We lock a centrifuge lid with a sliding bolt, and this note is about the bolt alone. Its axis is x, z is up, and the origin lies in the middle of the lid's striker.

The striker is 3 thick with a window from z −8 to 10, 9 wide. It comes down from above, and the 8 mm bar under its window must push the bolt aside. A fixed wall at x 3 to 6 guides the bolt, with a slot cut to suit, and also stops it.

A solenoid plunger of 16 mm holds the bolt in a fork 4.2 wide, on a 3 mm pin at x 19.5, and draws it by 8 mm. A spring of 18.8 mm outside diameter round the plunger pushes at x 24 with 5 to 8 N. A switch button at x 9.2, z −10.2 must be pressed when the bolt is shut and rise by 2 mm when it is drawn. An emergency cord pulls toward x 49, z −27.

A pull on the lid lifts the bar with up to 140 N; a rotor crash hits harder. 3,000 a year.

All these contacts lie in one plane, so the bolt can be a flat profile. It is laser-cut from C45, 4 mm thick to fit the fork, then drilled and hardened against wear from the striker.

The nose is 16 mm high and reaches x −5, which is 3.5 mm beyond the striker. Drawn by 8 mm, it clears the striker by 1.5 mm. Its upper side is bevelled at 28 degrees from the vertical: each millimetre of lid travel moves the bolt only about half a millimetre, so the lid shuts easily. The underside is square, and 140 N can't push it back. It bears 140 / (4 × 3) = 12 MPa.

Behind the guide the bolt grows taller. This lug stops it at the wall and gives the spring a seat above and below the plunger. A 2.2 mm cam on the lower edge works the switch. A tail takes the cord at z −12, below the plunger but close enough to the axis to limit tilting in the guide.

CAD program (OpenSCAD, mm):

```openscad
// Lock bolt. Bevelled for the striker, with a lug that stops it, a cam for its switch and a tail for the release cord. Bevel and guide are greased.

$fn = 96;

LOCK_T = 3;
LOCK_NEAR = 3;
BOLT_T = 4;
BOLT_H = 16;
BOLT_NOSE = -5;
BOLT_HEEL = 24;
BOLT_PIN = 19.5;
BOLT_BEVEL = 28;
CAM_RISE = 2.2;
CORD_EYE_Z = -12;

h = BOLT_H / 2;
stop = LOCK_NEAR + LOCK_T;
tail = 2 * BOLT_PIN - BOLT_HEEL;

function xy(p) = [p[0], p[1]];
function unit(v) = v / norm(v);

// Points of the arc of radius r that rounds corner p between a and b
function arc(a, p, b, r) =
    let (
        u = unit(a - p),
        v = unit(b - p),
        half = acos(u * v) / 2,
        centre = p + unit(u + v) * r / sin(half),
        from = p + u * r / tan(half) - centre,
        start = atan2(from[1], from[0]),
        sweep = sign(cross(p - a, b - p)) * (180 - 2 * half),
        steps = ceil($fn * abs(sweep) / 360)
    )
    [for (i = [0 : steps]) centre + r * [cos(start + sweep * i / steps), sin(start + sweep * i / steps)]];

// A face through corners [u, v] or [u, v, radius]
module outline(points) {
    n = len(points);
    polygon([
        for (i = [0 : n - 1])
            let (p = points[i])
            each len(p) == 3
                ? arc(xy(points[(i + n - 1) % n]), xy(p), xy(points[(i + 1) % n]), p[2])
                : [p]
    ]);
}

// The profile stands in x and z, seen from -y
rotate([90, 0, 0])
    linear_extrude(height = BOLT_T, center = true)
        difference() {
            outline([
                [BOLT_NOSE, -h],
                [stop, -h],
                [stop + 2.9, -h - CAM_RISE],
                [tail, -h - CAM_RISE, 1],
                [tail, CORD_EYE_Z - 4, 3],
                [BOLT_HEEL, CORD_EYE_Z - 4, 3],
                [BOLT_HEEL, h + 3, 1],
                [stop, h + 3, 1],
                [stop, h],
                [BOLT_NOSE + (BOLT_H - 1.5) * tan(BOLT_BEVEL), h],
                [BOLT_NOSE, -h + 1.5]
            ]);
            for (v = [0, CORD_EYE_Z])
                translate([BOLT_PIN, v])
                    circle(r = 1.55);
        }
```
